Needed 500 times a year, this is the driven half of the tooth clutch in an exoskeleton's left hip: it passes 24.5 N m to an aluminium lever as the hip bends, and must let its mate overrun as the hip straightens. Heights count from the lever's outer face, which has four holes for M3 screws at 45, 135, 225 and 315 degrees and two 3 mm dowel holes at 0 and 180, all at radius 26. The mate has 72 saw teeth, 0.6 mm high, between radii 26.5 and 29; their tips stand at 10.6 mm when open and at 8.6 when closed. Inside, a retainer 44.6 mm across lies at a height of 4 to 5.5 mm, and outside, a lid with a 59 mm bore surrounds the ring at 5 to 7.5; the clutch is greased.

Retainer and lid leave an annulus between radii 22.3 and 29.5. The ring fills it from 23 to 29, with 0.7 mm clear inside and 0.5 outside. Tube is the natural stock for a section of 6 × 8.6 mm: 42CrMo4, turned, its teeth milled and then hardened.

The 72 teeth match the mate's pitch of 5 degrees. They rise 0.6 mm from the body, so their tips stand at 9.2 mm and the open clutch has a gap of 1.4. The driving flanks are square and give no axial push under load. The backs slope at 30 degrees, so the mate climbs over them when the hip straightens. A gap of 1.5 mm before each flank gives the opposing tooth room to drop in.

The M3 threads are 5 mm deep from the lever's side and stop short of the teeth. Two dowels take the torque, 24.5 / 0.052 = 470 N each, so the screws only clamp.

CAD program (FreeCAD, mm):

```python
"""Left fixed ring. z runs outward along the hip axis; the lever's outer face, from which the heights count, lies at z = -20."""

import math
import FreeCAD as App
import Part
from FreeCAD import Vector

RING_R = 29
TOOTH_R = 26.5
TEETH = 72
TOOTH_GAP = 1.5
TOOTH_H = 0.6
TOOTH_LAND = 0.15
TOOTH_RAMP = 30
FIXED_Z = (-20, -11.4)
FIXED_BORE = 46
RING_SCREW_R, RING_SCREWS, RING_DOWELS, DOWEL_DEEP = 26, (45, 135, 225, 315), (0, 180), 4


def polar(r, angle):
    return r * math.cos(math.radians(angle)), r * math.sin(math.radians(angle))


def rod(d, z0, z1, at=(0, 0)):
    return Part.makeCylinder(d / 2, z1 - z0, Vector(*at, z0))


def face_teeth(root, tip, phase, back):
    """Saw teeth. The first one's square, radial flank stands at phase; its ramp lies to the side of back, and ends at the next gap, low enough that ramp meets ramp."""
    def arc_points(r):
        end = back * (360 / TEETH - math.degrees(math.asin(TOOTH_GAP / r)))
        return [Vector(*polar(r, a), root) for a in (0, end / 2, end)]

    inner = arc_points(TOOTH_R)
    outer = arc_points(RING_R)
    outline = Part.Wire([
        Part.LineSegment(inner[0], outer[0]).toShape(),
        Part.Arc(*outer).toShape(),
        Part.LineSegment(outer[2], inner[2]).toShape(),
        Part.Arc(*reversed(inner)).toShape(),
    ])
    tooth = Part.Face(outline).extrude(Vector(0, 0, tip - root))

    slope = math.copysign(math.tan(math.radians(TOOTH_RAMP)), tip - root)
    above_ramp = Part.makePolygon([
        Vector(0, back * (TOOTH_LAND + y), tip - z * slope)
        for y, z in [(-1, -1), (2, -1), (2, 2), (-1, -1)]
    ])
    tooth = tooth.cut(Part.Face(above_ramp).extrude(Vector(2 * RING_R, 0, 0))).Solids[0]
    return [tooth.rotated(Vector(0, 0, 0), Vector(0, 0, 1), phase + k * 360 / TEETH) for k in range(TEETH)]


FIXED_TEETH = (FIXED_Z[1], FIXED_Z[1] + TOOTH_H, 0, 1)


def make_fixed_ring():
    ring = rod(2 * RING_R, *FIXED_Z)
    ring = ring.cut(rod(FIXED_BORE, *FIXED_Z))
    ring = ring.cut([rod(3, FIXED_Z[0], FIXED_Z[0] + 5, polar(RING_SCREW_R, a)) for a in RING_SCREWS])
    ring = ring.cut([rod(3, FIXED_Z[0], FIXED_Z[0] + DOWEL_DEEP + 0.5, polar(RING_SCREW_R, a)) for a in RING_DOWELS])
    return ring.fuse(face_teeth(*FIXED_TEETH))


result = make_fixed_ring()
Part.show(result)
```
